On the back of a battery cabinet, a two-pole breaker stands in an opening through which it can be replaced. Its terminal screws, at up to 237 V DC, face outwards there. Design what shuts the opening but leaves the breaker's lever free.

Sizes are in mm from the breaker's middle and the panel's outer face, seen from behind.

- Opening: 40 wide, 100 high.
- Breaker shoulders: 35.6 x 85, standing 4 out of the panel.
- Breaker nose, which carries the lever: 35.6 x 45, standing 20 out.
- Terminal screws: 33.5 above and below the middle, in 7 mm holes.
- M4 threads in the panel: 57 above and below the middle.
- Room: 26.5 to the left, where the cabinet's cover begins; 38 to the right; 67 downwards.
- No gap may pass a 12 mm finger, and only a tool may open it.
- It must insulate and resist burning.
- Indoors, 0 to 40 °C; 3,000 a year.

Live terminals lie right behind this lid, so it is moulded in flame-retardant ABS, which insulates them. The yearly 3,000 pay for the mould.

It is a shallow box, 52 x 130 mm and 7 mm deep, with 2 mm walls. That leaves 5 mm inside, 1 mm more than the breaker's shoulders need. The width overlaps the opening by 6 mm a side and stops 0.5 mm short of the cabinet's cover.

The window is 36.2 x 46 mm, so the nose has 0.3 mm at each side and 0.5 mm above and below. Its edge is 23 mm from the middle, and the terminal holes begin at 30 mm, so they stay hidden.

Two 8 mm bosses reach from the front down to the panel. The screws therefore clamp solid plastic instead of bending the 2 mm face.

The outside has 2° of draft and the window and bosses 1°. Edges are rounded 3 mm outside and 1 mm inside, which keeps the wall even round the corner.

The part in FreeCAD (millimetres):

```python
"""Breaker lid. Shuts the hatch over the breaker's terminals; its rim lies on z = 0."""

import math

import FreeCAD as App
import Part
from FreeCAD import Vector

M4_CLEAR = 4.5
POLE = 17.8
WINDOW_W = 2 * POLE + 0.6
WINDOW_H = 46
LID_W, LID_H, LID_D, LID_WALL, LID_R, LID_BOSS, LID_SCREW_UP = 52, 130, 7, 2, 3, 8, 57
DRAFT = 1


def rounded_rectangle(w, h, r, z):
    x, y = w / 2, h / 2
    up = Vector(0, 0, 1)
    return Part.Wire([
        Part.makeLine(Vector(x, r - y, z), Vector(x, y - r, z)),
        Part.makeCircle(r, Vector(x - r, y - r, z), up, 0, 90),
        Part.makeLine(Vector(x - r, y, z), Vector(r - x, y, z)),
        Part.makeCircle(r, Vector(r - x, y - r, z), up, 90, 180),
        Part.makeLine(Vector(-x, y - r, z), Vector(-x, r - y, z)),
        Part.makeCircle(r, Vector(r - x, r - y, z), up, 180, 270),
        Part.makeLine(Vector(r - x, -y, z), Vector(x - r, -y, z)),
        Part.makeCircle(r, Vector(x - r, r - y, z), up, 270, 360),
    ])


def rectangle(w, h, z):
    x, y = w / 2, h / 2
    return Part.makePolygon([
        Vector(-x, -y, z), Vector(x, -y, z), Vector(x, y, z), Vector(-x, y, z), Vector(-x, -y, z)
    ])


def lid_block(inset):
    w, h, r = LID_W - 2 * inset, LID_H - 2 * inset, LID_R + 1 - inset
    depth = LID_D - inset
    lean = depth * math.tan(math.radians(2 * DRAFT))
    block = Part.makeLoft([
        rounded_rectangle(w, h, r, 0),
        rounded_rectangle(w - 2 * lean, h - 2 * lean, r - lean, depth),
    ], True, True)
    top = [e for e in block.Edges if e.BoundBox.ZMin > depth - 0.01]
    return block.makeFillet(LID_R - inset, top)


lean = LID_D * math.tan(math.radians(DRAFT))
screws = [Vector(0, -LID_SCREW_UP, 0), Vector(0, LID_SCREW_UP, 0)]

lid = lid_block(0).cut(lid_block(LID_WALL))
bosses = [Part.makeCone(LID_BOSS / 2 - lean, LID_BOSS / 2, LID_D, p) for p in screws]
lid = lid.multiFuse(bosses).removeSplitter()

window = Part.makeLoft([
    rectangle(WINDOW_W + 2 * lean, WINDOW_H + 2 * lean, 0),
    rectangle(WINDOW_W, WINDOW_H, LID_D),
], True, True)
holes = [Part.makeCone(M4_CLEAR / 2 + lean, M4_CLEAR / 2, LID_D, p) for p in screws]
lid = lid.cut([window] + holes)

result = lid
Part.show(result)
```
